A low square box, 480 mm outside, stands on the vehicle's deck round the lift, and fitters lean on it. This part is one of its four sides, the version with an emergency stop; two per vehicle.

The box is 98 mm high between the deck and an 8 mm lid. The four sides go round like a pinwheel: each covers one neighbour's end and butts against the other. Measured from the box's centre line along the side, positive toward the butting end, M5 screws come up through the deck at ±160 mm and enter 8 mm. An M4 lid screw comes down at 185 mm and enters 8 mm; it lies 0.5 mm inward of the wall's middle.

The stop button goes at 150 mm, 55 mm above the deck. It needs a 22.3 mm hole, and its M22 thread is 16 mm long including a 5 mm nut.

Screws enter this side from below and above, so it needs thickness, while the button's thread allows 11 mm at most behind its head. A 10 mm S235 flat bar suits both: with the 5 mm nut on, 1 mm of thread is left over.

The bar is milled from 100 to 98 mm high and sawn 470 mm long. With a 10 mm neighbour covering one end, that makes the 480 mm square, and all four sides can be cut to one length. They are welded at the corners and painted black, with the threads masked.

The lower edge has two M5 threads 16 mm deep, the upper edge one M4 thread 12 mm deep, so neither screw bottoms. The 22.3 mm hole goes straight through. No bending or brackets are needed, and a person's weight on a 10 mm upright wall is nothing.

CAD program (build123d, mm):

```python
"""Plinth button wall. Its outer face looks to +y."""

from build123d import *

MAT_TOP = 667
MAT = 5
DECK_TOP = MAT_TOP - MAT
BUTTON_HOLE = 22.3
PLINTH = 480
PLINTH_TOP = 768
PLINTH_LID = 8
PLINTH_WALL = 10
PLINTH_SCREWS_X = (-160, 160)
LID_SCREW, PLINTH_FITTINGS_Z = (185, -0.5), 55
PLINTH_BUTTON_X = 150  # a stop button in the left and in the rear wall, where the fitters stand
TERMINAL_BOX_X = 132
TERMINAL_BOX_SCREWS = [(-78, 0), (78, 0)]
TERMINAL_BOX_HOLE = 20
LOW = (Align.CENTER, Align.CENTER, Align.MIN)


def shifted(points, at):
    return [(x + at[0], y + at[1]) for x, y in points]


def block(x, y, z, mode=Mode.ADD):
    with Locations((min(x), min(y), min(z))):
        Box(abs(x[1] - x[0]), abs(y[1] - y[0]), abs(z[1] - z[0]), align=Align.MIN, mode=mode)


def drum(d, z0, z1, at=((0, 0),), on=Plane.XY, mode=Mode.ADD):
    with Locations(*[on.location * Pos(x, y, min(z0, z1)) for x, y in at]):
        Cylinder(d / 2, abs(z1 - z0), align=LOW, mode=mode)


def holes(d, z0, z1, at=((0, 0),), on=Plane.XY):
    drum(d, z0, z1, at, on, Mode.SUBTRACT)


PLINTH_WALL_HEIGHT = PLINTH_TOP - PLINTH_LID - DECK_TOP
button = True
box = False

through = (-PLINTH_WALL / 2, PLINTH_WALL / 2)
with BuildPart() as wall:
    block((-PLINTH / 2, PLINTH / 2 - PLINTH_WALL), through, (0, PLINTH_WALL_HEIGHT))
    holes(5, 0, 16, [(x, 0) for x in PLINTH_SCREWS_X])
    holes(4, PLINTH_WALL_HEIGHT - 12, PLINTH_WALL_HEIGHT, [LID_SCREW])
    if button:
        holes(BUTTON_HOLE, *through, [(PLINTH_BUTTON_X, PLINTH_FITTINGS_Z)], Plane.XZ)
    if box:
        holes(TERMINAL_BOX_HOLE, *through, [(TERMINAL_BOX_X, PLINTH_FITTINGS_Z)], Plane.XZ)
        holes(5, *through, shifted(TERMINAL_BOX_SCREWS, (TERMINAL_BOX_X, PLINTH_FITTINGS_Z)), Plane.XZ)

result = wall.part
```
